- A piston in a pneumatic clamp is kept from turning by a fixed, hardened 6 mm pin. This part lets the aluminium piston slide along the pin and keeps air from passing.
- Pin centre: 16.5 mm from the piston's axis.
- Piston metal at that place runs from 9.3 to 23.5 mm radius; up to 12.5 mm of depth is free, from the underside.
- Side load: up to 780 N, while moving at about 80 mm/s. Stroke 36.3 mm.
- Seal: an O-ring 6 × 1.5 mm, renewable without removing this part. Air to 8 bar.
- Greased once, for life. 1,500 a year.

Aluminium would wear against a hard pin, so the sliding surface is phosphor bronze, turned, grooved, reamed and parted from bar in one set-up.

The room decides the outside. At 11 mm diameter, 1.7 mm of piston is left toward the rod and 1.5 mm toward the outside; a larger bush would thin both. At 11 mm long, less the 2 mm groove, the load gives 780/(6 × 9) = 14 MPa, modest for greased bronze.

The seat in the piston is bored 10.97 mm, which gives 0.03 mm of interference. The bush goes in with a locker that also seals, as the O-ring stops air only along the pin.

The bore is made 6.1 mm. Pressing the bush in closes it by about 0.02 mm, which still leaves a sliding fit.

The O-ring lies in the middle of the bore, in a groove of 8.65 mm. Its 1.5 mm cord then has 1.325 mm of room, a squeeze of 12%: enough to seal, with little drag. It can be picked out with the bush in place. A small chamfer at one end starts the press fit.

The model, in CadQuery:

```python
"""Dowel bush, on its own axis.

z = 0 is the end that is pressed in first; the other end lies flush with the piston's underside.
"""

import cadquery as cq

BREAK = 0.3
PIN_D = 6  # the dowel, the fixed pin on which the bush slides
DOWEL_BUSH_D, DOWEL_BUSH_L = 11, 11
DOWEL_BUSH_BORE = PIN_D + 0.1  # closes by 0.02 when pressed in
DOWEL_GROOVE_D = 8.65
DOWEL_GROOVE_W = 2
DOWEL_GROOVE_FROM = (DOWEL_BUSH_L - DOWEL_GROOVE_W) / 2


def turned_sleeve(inner_d, outer_d, length):
    """A plain ring with a lead-in on both edges of its first end."""
    return (
        cq.Workplane("XY")
        .circle(outer_d / 2)
        .circle(inner_d / 2)
        .extrude(length)
        .faces("<Z")
        .edges()
        .chamfer(BREAK)
    )


# Slides on the dowel. Its O-ring lies in a groove, and is renewed with the bush in place
groove = (
    cq.Workplane("XY")
    .workplane(offset=DOWEL_GROOVE_FROM)
    .circle(DOWEL_GROOVE_D / 2)
    .extrude(DOWEL_GROOVE_W)
)
bush = turned_sleeve(DOWEL_BUSH_BORE, DOWEL_BUSH_D, DOWEL_BUSH_L).cut(groove)

result = bush
```
